Between the right hip drive and the waist frame of a powered exoskeleton, one part must pass on 11 N·m in either direction; 500 are needed a year. Measured from the hip axis in the body's middle plane (x back, y right, z up), it meets the drive's neck, 36 mm wide and leaning back 22°, in a half lap 51 to 71 mm up the neck with its face at y 177, four M3 screws (±9 across, 5.5 and 14.5 into the lap) and two 3 mm pins (±12.8, 10); a hollow waist arm, bore 31 × 8.6 mm, starting at (94.5, 163.3, 87) and turned 32° inward, with M3 screws 9 mm in, 11.7 above and below its middle; a 25 mm high belt latch on an upright 3 mm pin at (−35.2, 163.5, 88); and a stop switch, 12 mm thick, at x 32, z 90, whose pod has M2.5 screws at x 20 and 44, z 103. A padded belt lies inside y 171, and two cables, 4 and 2 mm, run from the arm; the thicker, with a plug 15.4 mm wide and 1.9 mm thick on its end, goes on down the neck.

The part curves round the hip and is hollow toward the belt, which would take many set-ups to mill. It is investment cast in aluminium A356, and only its holes are drilled and tapped afterwards.

It is 13 mm thick. Hollowing leaves a 2 mm skin at the front, where only the belt pulls, and 5.5 mm toward the rear, where the torque passes and the cables lie. In the lap the two pins stand 25.6 mm apart, so 11 N·m puts 430 N on each; with 4 mm of a 3 mm pin in the metal, that is 36 MPa. The screws only hold the lap shut.

A tenon 17 mm long enters the waist arm with 0.15 mm all round for glue, and is grooved so that the cable passes with its plug on. The latch pin is pressed across an open slot 28 mm high. The largest of the windows takes the back of the switch.

The model, in CadQuery:

```python
"""Right bracket."""

import math
from itertools import accumulate, pairwise
import cadquery as cq

HIP_Z, DRUM_Y = 350, 169.5              # hip axis above the product's zero, as is WAIST_Z; RIM_Z, LAP_Z and HARNESS_Z count outward from DRUM_Y
NECK_LEAN = 22
WAIST_Z = 437
PITCH = {2: 0.4, 2.5: 0.45, 3: 0.5, 5: 0.8}     # ISO 261 coarse threads
NECK_THREAD = (3, 4.75)
TIGHT = 0.02
RIM_Z = 1.5
NECK_W = 36
NECK_END = 51
LAP_L, LAP_Z, LAP_SLOT = 20, 7.5, 6.4           # half lap with the drive's neck, and the cable's slot in it
LAP_SCREWS = [(x, NECK_END + y) for x in (-9, 9) for y in (5.5, 14.5)]
LAP_PINS = [(x, NECK_END + LAP_L / 2) for x in (-12.8, 12.8)]
LAP_PIN_D = 3
LAP_PIN_DEPTH = 4.5
HARNESS_Z = 5
BRACKET_T, BRACKET_TOP, BRACKET_BOTTOM = 13, 108, 68            # heights above the hip axis
NOSE_SKIN, REAR_SKIN = 2, 5.5
BRACKET_Y = DRUM_Y + RIM_Z + BRACKET_T / 2
FLAT_X, FRONT_R, FRONT_TURN, REAR_R, REAR_TURN = (8, 45), 73.5, 36, 93.5, 32
LATCH_SLOT = (74, 102)
TOP_GROOVE = (-36, 56)
TOP_GROOVE_Z = BRACKET_TOP - 4
GROOVE = (0.8, 0.3)
TUBE_H = 35
TUBE_T = 11
TUBE_WALL = 1.2
TUBE_EDGE = 2
TENON_L, TENON_GAP, TENON_WEB, TENON_SCREWS = 17, 6, 1.2, (9, 11.7)
TENON_NOSE, PLUG_WAY = 0.8, (16.2, 2.5)                                 # the harness's plug passes between tenon and arm
BAR_D = 3
SWITCH_AT = (32, 90)
POD_EARS = ((-12, 13), (12, 13))


def sin(a):
    return math.sin(math.radians(a))


def cos(a):
    return math.cos(math.radians(a))


def polar(r, a, z=0):
    return cq.Vector(r * cos(a), r * sin(a), z)


def run(move):
    return math.radians(abs(move[0])) * move[1] if isinstance(move, tuple) else move


def length_of(path):
    return sum(map(run, path[2]))


def station(path, s, left=0):
    """Point and heading at the distance s along a path, shifted to its left."""
    point, heading, moves = path
    for move in moves:
        step = min(s, run(move))
        if isinstance(move, tuple):
            turn, r = move[0] * step / run(move), math.copysign(move[1], move[0])
            point, heading = point + polar(r, heading + 90) + polar(r, heading + turn - 90), heading + turn
        else:
            point = point + polar(step, heading)
        s -= step
    return point + polar(s, heading) + polar(left, heading + 90), heading


def follow(sketch, path, move, a, b, left):
    """Draws one move of a path, from the distance a to b."""
    middle, end = (station(path, s, left)[0] for s in ((a + b) / 2, b))
    return sketch.threePointArc(middle, end) if isinstance(move, tuple) else sketch.lineTo(end.x, end.y)


def open_band(path, right, left, z=0):
    """The strip between two offsets of a path, still open at the path's start."""
    moves = list(zip(path[2], pairwise([0, *accumulate(map(run, path[2]))])))
    start, turn = station(path, 0, right)[0], station(path, length_of(path), left)[0]
    sketch = cq.Workplane("XY", origin=(0, 0, z)).moveTo(start.x, start.y)
    for move, (a, b) in moves:
        sketch = follow(sketch, path, move, a, b, right)
    sketch = sketch.lineTo(turn.x, turn.y)
    for move, (a, b) in reversed(moves):
        sketch = follow(sketch, path, move, b, a, left)
    return sketch


def band(path, right, left, z=0):
    """The strip between two offsets of a path."""
    return open_band(path, right, left, z).close()


def outline(plane, *corners):
    """A polygon of corners (x, y) or (x, y, radius)."""
    points, ends = [cq.Vector(*c[:2]) for c in corners], []
    for k, (corner, p) in enumerate(zip(corners, points)):
        r, a, b = (*corner, 0)[2], (points[k - 1] - p).normalized(), (points[(k + 1) % len(points)] - p).normalized()
        half = math.degrees(a.getAngle(b)) / 2
        if r:
            reach = r * cos(half) / sin(half)
            ends.append((p + a * reach, p + (a + b).normalized() * (r / sin(half) - r), p + b * reach, r))
        else:
            ends.append((p, p, p, 0))
    sketch = cq.Workplane(plane).moveTo(ends[0][0].x, ends[0][0].y)
    for k, (start, middle, end, r) in enumerate(ends):
        if k:
            sketch = sketch.lineTo(start.x, start.y)
        if r:
            sketch = sketch.threePointArc(middle, end)
    return sketch.close()


def oblong(x0, x1, y0, y1, r=0):
    """The corners of a rectangle."""
    return [(x0, y0, r), (x1, y0, r), (x1, y1, r), (x0, y1, r)]


def turned(*profile):
    """A solid of revolution about z, from points (r, z)."""
    return outline("XZ", *profile).revolve(360, (0, 0), (0, 1))


def drill_point(d):
    return d / 2 * cos(59) / sin(59)


def drilled(d, depth):
    """A blind hole that goes down from z = 0."""
    return turned((0, 0), (d / 2, 0), (d / 2, -depth), (0, -depth - drill_point(d)))


def tap_drill(d, depth):
    """Diameter and depth of the drill for a blind thread."""
    return d - PITCH[d], depth + 1.5 * PITCH[d] + 0.1


def tapped(d, depth):
    core, deep = tap_drill(d, depth)
    return turned((0, 0), (d / 2, 0), (d / 2, -depth), (core / 2, -depth), (core / 2, -deep), (0, -deep - drill_point(core)))


FRONT_TANGENT = cq.Vector(FLAT_X[0], BRACKET_Y - FRONT_R) + polar(FRONT_R, 90 + FRONT_TURN)
BRACKET_PATH = (FRONT_TANGENT, FRONT_TURN, [(-FRONT_TURN, FRONT_R), FLAT_X[1] - FLAT_X[0], (-REAR_TURN, REAR_R)])
SHOULDER = station(BRACKET_PATH, length_of(BRACKET_PATH))[0]
TENON_PATH = (SHOULDER, -REAR_TURN, [TENON_L])


def side_view(y):
    return cq.Plane(origin=(0, y, 0), xDir=(1, 0, 0), normal=(0, -1, 0))


SIDE_VIEW = side_view(BRACKET_Y + BRACKET_T)


def neck_plane(z):
    """The plane of the leaning neck, z outward from DRUM_Y."""
    return cq.Plane(origin=(0, DRUM_Y + z, 0), xDir=(cos(NECK_LEAN), 0, -sin(NECK_LEAN)), normal=(0, -1, 0))


def on_neck(x, y):
    """A point of the leaning neck, as (x, z)."""
    return x * cos(NECK_LEAN) + y * sin(NECK_LEAN), y * cos(NECK_LEAN) - x * sin(NECK_LEAN)


def on_lap(point):
    return cq.Location(neck_plane(LAP_Z)) * cq.Location((*point, 0))


def layer(corners, inner, outer):
    """What an outline, seen from the side, covers of the bracket between two depths from its middle."""
    past_nose = (cq.Vector(FLAT_X[0], BRACKET_Y - FRONT_R) + polar(FRONT_R, 140), 50, [(-50, FRONT_R), *BRACKET_PATH[2][1:]])
    return outline(SIDE_VIEW, *corners).extrude(4 * BRACKET_T).intersect(band(past_nose, inner, outer).extrude(2 * BRACKET_TOP))


def bracket_cheek():
    """The slope that leads into the large window."""
    views = [outline(side_view(BRACKET_Y + BRACKET_T / 2 - depth), (x, 99), (20, 99), (32, 76.5), (x + 19, 76.5))
             for x, depth in ((-8, -0.3), (12.5, REAR_SKIN - 1.3))]
    return cq.Solid.makeLoft([view.val() for view in views])


def bracket_casting():
    top, bottom, half = BRACKET_TOP, BRACKET_BOTTOM, BRACKET_T / 2
    middle, w, tenon_t, tenon_h = WAIST_Z - HIP_Z, NECK_W / 2, TUBE_T / 2 - TUBE_WALL - 0.15, TUBE_H / 2 - TUBE_EDGE - 0.15
    side = outline(SIDE_VIEW, (-50, top), (110, top), (110, bottom), (*on_neck(w, 80.6), 5), on_neck(w, NECK_END), on_neck(-w, NECK_END),
                   (*on_neck(-w, 64), 2), (-1, 73, 2.5), (-10, bottom, 6), (-50, bottom)).extrude(4 * BRACKET_T)
    bracket = (
        open_band(BRACKET_PATH, -half, half)
        .threePointArc(FRONT_TANGENT - polar(half, FRONT_TURN), station(BRACKET_PATH, 0, -half)[0])
        .close()
        .extrude(top)
        .intersect(side)
        .cut(outline(SIDE_VIEW, *oblong(-55, -32, *LATCH_SLOT)).extrude(4 * BRACKET_T))
    )
    # hollowed from the belt's side, less deeply behind the neck, where it is twisted and the harness lies
    bracket = (
        bracket
        .cut(layer([(-33, LATCH_SLOT[0]), (-33, LATCH_SLOT[1]), (-28, LATCH_SLOT[1]), (-28, top - 2, 1.5), (-7, top - 2, 1), (-7, 101),
                    (6, 76, 1), (-3, 76, 1), (-11, bottom + 2, 2), (-28, bottom + 2, 1.5), (-28, LATCH_SLOT[0])], -half - 1, half - NOSE_SKIN))
        .cut(layer([(-9, top - 2), (88, top - 2, 2), (88, bottom + 6, 2), (46, bottom + 6, 6), (*on_neck(5, 73), 1), (*on_neck(0, 73), 1),
                    (28, 78, 1), (10, 101, 1), (-9, 101)], -half - 1, half - REAR_SKIN))
        .cut(layer([(-8, 103), (12, 103), (30, 77), (12, 74.5), (3, 75)], -half - 1, -0.8))
        .cut(outline(neck_plane(LAP_Z), *oblong(-w - 0.15, w + 0.15, NECK_END - 5, NECK_END + LAP_L + 0.3)).extrude(BRACKET_T))
        .cut(outline(neck_plane(HARNESS_Z + LAP_SLOT / 2), *oblong(-LAP_SLOT / 2, LAP_SLOT / 2, NECK_END - 5, NECK_END + LAP_L + 6)).extrude(BRACKET_T))
    )
    # tenon for the waist arm, with a glue gap all round, a lead-in, and a groove for the harness and its plug
    tenon = (
        cq.Workplane("XY")
        .box(TENON_L, 2 * tenon_t, 2 * tenon_h, centered=(False, True, True))
        .faces(">X").edges().chamfer(TENON_NOSE)
        .rotate((0, 0, 0), (0, 0, 1), -REAR_TURN)
        .translate((SHOULDER.x, SHOULDER.y, middle))
    )
    bracket = bracket.union(tenon)
    for width, floor in ((TENON_GAP, TENON_WEB), (PLUG_WAY[0], PLUG_WAY[1] + TUBE_WALL - TUBE_T / 2)):
        bracket = (
            bracket
            .cut(layer(oblong(80, 110, middle - width / 2, middle + width / 2), -half - 1, floor))
            .cut(band(TENON_PATH, -half, floor, middle).extrude(width / 2, both=True))
        )
    # groove, raised panel, rib, nicks, windows and the sloping cheek of the large window
    bracket = (
        bracket
        .cut(layer(oblong(*TOP_GROOVE, TOP_GROOVE_Z - GROOVE[0] / 2, TOP_GROOVE_Z + GROOVE[0] / 2), half - GROOVE[1], half + 2))
        .union(layer(oblong(52, 67, bottom + 3, top - 7, 1.5), half - 1, half + 0.9))
        .union(layer([(30, 76), (31, 58, 0.4), (35, 76)], half - 1, half + 1.2))
    )
    for z in (top - 5, bottom - 2.5):
        bracket = bracket.cut(layer(oblong(58, 64, z, z + 5), half - 1.2, half + 2))
    for window in (
        outline(SIDE_VIEW, (-25, 102, 2), (-17, 102, 3), (-7, 86, 5), (-18, 72, 3), (-25, 72, 2)),
        outline(SIDE_VIEW, (12, 99), (52, 99, 0.8), (32, 76, 1.5)),
        outline(SIDE_VIEW, *oblong(70, 79, 73.5, 102, 2)),
        cq.Workplane(SIDE_VIEW).moveTo(84.5, 74.5).circle(1.8),
    ):
        bracket = bracket.cut(window.extrude(4 * BRACKET_T))
    return bracket.cut(bracket_cheek())


def drilled_bracket():
    bracket = bracket_casting()
    for points, hole in ((LAP_SCREWS, tapped(*NECK_THREAD)), (LAP_PINS, drilled(LAP_PIN_D, LAP_PIN_DEPTH))):
        for point in points:
            bracket = bracket.cut(hole.val().moved(on_lap(point)))
    spot, heading = station(TENON_PATH, TENON_SCREWS[0], -TUBE_T / 2)
    tenon_side = cq.Plane(origin=(spot.x, spot.y, WAIST_Z - HIP_Z), xDir=polar(1, heading), normal=polar(1, heading - 90))
    tenon_holes = (
        cq.Workplane(tenon_side)
        .pushPoints([(0, way * TENON_SCREWS[1]) for way in (-1, 1)])
        .circle(1.5)
        .extrude(TUBE_T, both=True)
    )
    bar = (
        cq.Workplane("XY")
        .moveTo(FRONT_TANGENT.x, FRONT_TANGENT.y)
        .circle((BAR_D - TIGHT) / 2)
        .extrude(1.5 * BRACKET_TOP, both=True)
    )
    return bracket.cut(tenon_holes).cut(bar)


POD_PLANE = cq.Plane(origin=(SWITCH_AT[0], BRACKET_Y + BRACKET_T / 2, SWITCH_AT[1]), xDir=(-1, 0, 0), normal=(0, 1, 0))


def make_right_bracket():
    pod_holes = cq.Workplane(POD_PLANE).pushPoints(POD_EARS).circle(1.25).extrude(REAR_SKIN + 0.5, both=True)
    return drilled_bracket().cut(pod_holes)


result = make_right_bracket()
```
